A wire feeder rides on the elbow of a welding robot, tilted up toward the torch. This piece carries it.

Datum: centre of the seat on the elbow; x forward, y left, z up.
- Seat: level, with four M6 threads on 56 mm (x) by 22 mm (y).
- The feeder stands on an insulating plate 198 x 56 mm. Its four M6 screws lie on 180 x 28 mm, centred at (−31, −81, 63), on a plane that rises forward by 27°. The plate's own centre lies 5 mm to the left of theirs.
- Three live screws stand out 7.6 mm below that plate, with 12 mm washers. Along the slope from the centre of the plate's four M6 screws they lie at −56, −20 and 26 mm, and 20 mm to the left. Keep 4 mm of air round them.
- Load: 180 N in any direction, about 140 mm above the seat.
- Spatter and dust.
- 1,000 a year.

The two faces lie side by side at different heights and slopes, and one folded plate can join them. I laser cut it from 6 mm S235 and bend it twice on a 6 mm radius: a foot to the left, a table to the right, with an upright web between. The 27° slope is simply the angle of the upper bend line, so it costs no extra operation or weld. All along that bend the web reaches at least 30 mm below the table's top face, because a 40 mm vee die, usual for this plate and radius, needs about 28 mm. A web trimmed to 17.5 mm at the rear and 21.5 mm at the front would slip into the die at its ends. The web's rear corner hangs 8 mm lower than the seat, clear behind the elbow, so the tools that bend the foot must end within 20 mm of the foot's rear edge.

The foot is 90 x 62 mm and the table 202 x 70 mm, a little larger than the insulating plate. Sideways load bends the web most at the foot: 180 N × 140 mm over a section 90 mm wide and 6 mm thick gives 47 MPa.

At 6 mm the table is thick enough to be tapped M6, so no nuts are needed beneath. Three 22 mm holes clear the live screws' washers by 5 mm all round when all is centred. Play in the M6 holes and washers can take 0.8 mm of it, which leaves 4.2 mm; 20 mm holes would keep only 3.2 mm. The holes start only 2 mm from the bend, which would pull them out of round, so they are laser cut at 8 mm and bored to 22 mm after bending. Tumbling breaks the edges before powder coating.

The part in CadQuery (millimetres):

```python
"""Feeder bracket. The centre of the seat, the brief's datum, lies at (-75, 36, 78) here; the axes run the same way."""

import math
import cadquery as cq

CLEARANCE = {3: 3.4, 4: 4.5, 5: 5.5, 6: 6.6, 8: 9, 10: 11, 12: 14, 16: 18}
PLATE = 6
FEEDER_AT = (-144, 0, 216)
FEEDER_TILT = 27
FEED_PLATE = (74, -76, 38, -32, 14)  # half length, from z, to z, face y, thickness
INSULATOR, INSULATOR_T, BRACKET_R, BRACKET_FOOT = (-99, 99, -68, -12), 8, 6, (-120, -30, 62)
LIVE_HOLE_D = 22  # bored after bending: 4 mm of air round the live screws under the feed plate, and 1 mm for play
WEB_REACH = 30  # least depth below the table's top face; a 40 mm vee die needs 28
ON_ELBOW = cq.Location(FEEDER_AT, (0, 1, 0), -FEEDER_TILT)
SEAT = (sum(BRACKET_FOOT[:2]) / 2, 36, 78)
SCREW = 6


def k_factor(radius, thickness):
    return 0.38 if radius <= thickness else 0.43


def allowance(angle, radius, thickness):
    return math.radians(abs(angle)) * (radius + k_factor(radius, thickness) * thickness)


def setback(angle, radius, thickness):
    """From a bend's outer corner back to its line in the flat."""
    return (radius + thickness) * math.tan(math.radians(abs(angle) / 2)) - allowance(angle, radius, thickness) / 2


def flange(plane, reach, width):
    """A flange along the plane's x with its bend up to the web; the bend's outer corner is the origin."""
    outer = BRACKET_R + PLATE
    a, b = (outer - r * math.sqrt(0.5) for r in (outer, BRACKET_R))
    return (
        cq.Workplane(plane)
        .moveTo(reach, 0)
        .lineTo(outer, 0)
        .threePointArc((a, a), (0, outer))
        .lineTo(PLATE, outer)
        .threePointArc((b, b), (outer, PLATE))
        .lineTo(reach, PLATE)
        .close()
        .extrude(width)
    )


def on_web(x, z):
    """A point of the feeder's frame, as x and z of the web."""
    return (ON_ELBOW * cq.Location((x, 0, z))).toTuple()[0][::2]


x0, x1, width = BRACKET_FOOT
u0, u1 = INSULATOR[0] - 2, INSULATOR[1] + 2
table_top = FEED_PLATE[1] - INSULATOR_T
bend = BRACKET_R + PLATE

# The foot, with clearance holes for the feeder bracket screws
foot = flange(cq.Plane(origin=(x0, -PLATE, SEAT[2]), xDir=(0, 1, 0), normal=(1, 0, 0)), width, x1 - x0)
foot = foot.edges("|Z").edges(">Y").fillet(4)
foot = foot.cut(
    cq.Workplane("XY", origin=SEAT).rarray(56, 22, 2, 2).circle(CLEARANCE[SCREW] / 2).extrude(PLATE)
)

# The feeder's sloping table, with threads for the insulator screws and holes round the live screws
table = flange(cq.Plane(origin=(u0, 0, table_top), xDir=(0, -1, 0), normal=(1, 0, 0)), -INSULATOR[2] + 2, u1 - u0)
table = table.edges("|Z").edges("<Y").fillet(4)
table = table.cut(
    cq.Workplane("XY", origin=(0, -45, table_top)).rarray(180, 28, 2, 2).circle(SCREW / 2).extrude(-PLATE)
)
table = table.cut(
    cq.Workplane("XY", origin=(0, FEED_PLATE[3] + FEED_PLATE[4] / 2, table_top))
    .pushPoints([(x, 0) for x in (-56, -20, 26)])
    .circle(LIVE_HOLE_D / 2)
    .extrude(-PLATE)
)
table = cq.Workplane(obj=table.val().moved(ON_ELBOW))

# The web between the two bends
shoulder = SEAT[2] + setback(90, BRACKET_R, PLATE) + 12
edge = table_top - WEB_REACH
corners = [
    (x0, SEAT[2] + bend, 0),
    (x1, SEAT[2] + bend, 0),
    (x1, shoulder, 4),
    (*on_web(62, edge), 6),
    (*on_web(u1, edge), 4),
    (*on_web(u1, table_top - bend), 0),
    (*on_web(u0, table_top - bend), 0),
    (*on_web(u0, edge), 4),
    (x0, shoulder, 3),
]
web = cq.Workplane("XZ").polyline([(x, z) for x, z, _ in corners]).close().extrude(PLATE)
for x, z, radius in corners:
    if radius:
        web = web.edges("|Y").edges(cq.selectors.NearestToPointSelector((x, -PLATE / 2, z))).fillet(radius)

result = web.union(foot).union(table)
```
